Job: carry the clamping force of an M5 screw through a plastic deck, so that a 125 A joint in front of it never depends on the plastic. Four to a meter socket, 80,000 a year.

The deck is 4 mm thick with a 9.4 mm hole. On its front lies the metal terminal that your part must press against. The screw comes from behind, with a conical washer 11 mm across under its head. The contact on the terminal is pulled forward with up to 48 N when the meter comes out, and your part has to hold the whole stack to the deck. The air can be damp.

If the screw squeezed the deck, the plastic would creep and the joint would run hot. The bush's shank is therefore 4.25 mm long for a 4 mm deck: it meets the terminal first, and 0.25 mm stays free under its head. The stack can float by that much, which I accept.

The shank is 9 mm across, an easy fit in the hole, with a 5.5 mm bore for the M5 screw. The head is 13 mm across and 2.5 mm thick, so the washer lies fully on it. It overlaps the deck by 63 mm², and a pull of 48 N presses on that with less than 1 MPa.

Such a short headed sleeve suits cold heading: one blow upsets the head, the next sinks the bore, and a thin web is pierced out. Turning would cut about half of a 13 mm bar into chips. Zinc plating keeps off rust.

CAD program (CadQuery, mm):

```python
"""Jaw bush. Longer than the block's deck is thick: the jaw's screw clamps metal on metal, and the head only keeps the jaw on the block."""

import cadquery as cq

CLEAR = {4: 4.5, 5: 5.5}
DECK_T = 4
BUSH_D, BUSH_L, BUSH_HEAD, BUSH_HEAD_T = 9, DECK_T + 0.25, 13, 2.5

bush = (
    cq.Workplane("XY")
    .circle(BUSH_HEAD / 2)
    .extrude(-BUSH_HEAD_T)
    .faces("<Z")
    .workplane()
    .circle(BUSH_D / 2)
    .extrude(BUSH_L)
    .faces(">Z")
    .workplane()
    .hole(CLEAR[5])
)

result = bush
```
